A board that reads magnetic floor tape hangs under an aluminium shelf, 64 mm above the floor, on a tractor in a gritty hall. It needs a cover against dirt and things lying on the floor. The tape's field at the board is only about 1 mT and must not be bent or weakened.

Datum: the board's middle, on the shelf's underside. The board is 168 × 21 mm with 4 mm corners. It hangs on its own posts, with its screw heads reaching 25.3 mm down. Its plugs leave upward through the shelf. The shelf reaches 16 mm ahead and 20 mm behind, where a bend rounds the last 6 mm. It has 4.5 mm holes at ±91 mm on the board's centreline. Beyond them, at ±97.6 mm, begin the nuts of two marker switches. Nothing may hang lower than 30 mm above the floor. The cover must come off without disturbing the board. 300 a year.

Steel would draw in the tape's field, so the case is aluminium. A moulded case would need a tool for 300 pieces a year. I mill it from 6061 bar and anodise it.

It is a box of 192 × 28 × 29 mm, open at the top and closed by the shelf. Its underside is then 35 mm above the floor. The pocket is 172 × 23 mm and 27 mm deep, which leaves 1 to 2 mm round the board and 1.7 mm under its screw heads. Corners of 5.5 mm radius let a 10 mm cutter run round and still clear the board's corners.

The long walls are 2.5 mm and the floor 2 mm. The end walls are 10 mm thick, because they hold the M4 threads for screws from above. The case ends 1.6 mm short of the marker switches' nuts.

CAD program (CadQuery, mm):

```python
"""Sensor case."""

import cadquery as cq

TAPE_CASE = (192, 28, 29)
TAPE_POCKET = (172, 23, 27)
TAPE_SCREW_X = 91
PITCH = {3: 0.5, 4: 0.7, 5: 0.8, 6: 1, 8: 1.25, 10: 1.5}  # ISO metric coarse
TAP_DRILL = {3: 2.5, 4: 3.3, 5: 4.2, 6: 5, 8: 6.8}


def tap_blind(d, depth):
    """A thread of that depth; its tap drill goes three pitches further and ends in a point."""
    core, floor = TAP_DRILL[d], depth + 3 * PITCH[d]
    return (
        cq.Workplane("XZ")
        .polyline(
            [
                (0, 0),
                (d / 2, 0),
                (d / 2, -depth),
                (core / 2, -depth),
                (core / 2, -floor),
                (0, -floor - 0.3 * core),
            ]
        )
        .close()
        .revolve(360, (0, 0), (0, 1))
    )


SIDE = (-1, 1)
TAPE_CORNER = 5.5

pocket = (
    cq.Workplane("XY")
    .rect(*TAPE_POCKET[:2])
    .extrude(-TAPE_POCKET[2])
    .edges("|Z")
    .fillet(TAPE_CORNER)
)

case = cq.Workplane("XY").rect(*TAPE_CASE[:2]).extrude(-TAPE_CASE[2]).cut(pocket)
for s in SIDE:
    case = case.cut(tap_blind(4, 10).translate((s * TAPE_SCREW_X, 0, 0)))

result = case
```
